Each fork of our pallet truck has a rocker near its tip that presses the load wheels down. Design the support for one end of the rocker's 25 mm pivot pin. All sizes are from the pin's axis.

- It sits on the inner face of the fork's side wall, which is flat from 7 mm below the axis to 41 mm above. The wall has a 37 mm wide opening round the pin, through which 35 mm shim rings bear on the support.
- The rocker's face is 20 mm from the wall's inner face.
- Toward the heel, a roller begins 110 mm away.
- Toward the tip is the pin of the load wheels' bogie. Its ends stand 5.5 mm out of the rocker's face, and with the forks lowered their circlips begin 109.5 mm away.
- Load: 18.5 kN toward the tip and 5.7 kN up.
- With the forks lowered, the floor is 28 mm below the axis. The fork must then pass over pallet boards 22 mm high, in both directions, without catching.

Grit and knocks from below are normal. 1,200 a year.

The pin sits so low that its support hangs below the fork's edge, where it would catch on every board. So the support is also the ramp.

It is S355 plate, 19.05 mm thick, which leaves 1 mm to the rocker. Round the pin is a boss of 20 mm radius: it backs the 35 mm shims all round, and ends 8 mm over the floor. From there the lower edge rises at 10° both ways to rounded toes, 25 mm over the floor. A 22 mm board passes under the toe, and the slope lifts the fork over the boss.

The plate is 210 mm long, 5 mm short of the roller on the heel side and 4.5 mm short of the bogie pin's circlips on the tip side. Its top stops where the fork wall's flat ends, so it lies flush for welding.

Load on the hole is 19.4 kN / (25 x 19.05) = 41 MPa. The plate is laser-cut; the 25 mm hole is finished after welding, in line with its partner.

The part in build123d (millimetres):

```python
"""Rocker lug."""

import math
from functools import cache
from build123d import *

T6 = 6.35
T19 = 19.05
LIFT = 55
FORK_BEND = 9.5
FORK_TOP = 85 + LIFT
SKID, SKID_ANGLE = 105, 10  # half length and slope of the rocker lugs
PIVOT = (-1675, 83)
PIN = 25


def polar(radius, angle, about=(0, 0)):
    return about[0] + radius * math.cos(math.radians(angle)), about[1] + radius * math.sin(math.radians(angle))


def lever(*eyes):
    """The outline round eyes (u, v, radius), listed anticlockwise."""
    spans = []
    for (u, v, r), (p, q, s) in zip(eyes, eyes[1:] + eyes[:1]):
        way = math.degrees(math.atan2(q - v, p - u) - math.acos((r - s) / math.hypot(p - u, q - v)))
        spans.append((polar(r, way, (u, v)), polar(s, way, (p, q))))
    with BuildSketch() as sketch:
        with BuildLine():
            for span, following in zip(spans, spans[1:] + spans[:1]):
                flank = Line(*span)
                TangentArc(span[1], following[0], tangent=flank % 1)
        make_face()
    return sketch.sketch


def holes(points, diameter):
    """Round holes in the open sketch."""
    with Locations(*points):
        Circle(diameter / 2, mode=Mode.SUBTRACT)


@cache
def make_rocker_lug():
    """A skid both ways, which carries the rocker's pivot over a pallet's bottom boards.

    y and z are the truck's, with the forks raised 55 mm: the pin's axis is at y = -1675, z = 83, the floor at z = 0, and the tip toward -y.
    """
    with BuildPart() as part:
        with BuildSketch(Plane.YZ):
            boss, corner, slope = 20, 8, math.radians(SKID_ANGLE)
            top, reach = FORK_TOP - T6 - FORK_BEND - corner, SKID - corner
            toe = PIVOT[1] + reach * math.tan(slope) - (boss - corner) / math.cos(slope)
            add(lever((*PIVOT, boss), *[(PIVOT[0] + s * reach, z, corner) for s, z in ((1, toe), (1, top), (-1, top), (-1, toe))]))
            holes([PIVOT], PIN)
        extrude(amount=T19)
    return part.part


result = make_rocker_lug()
```
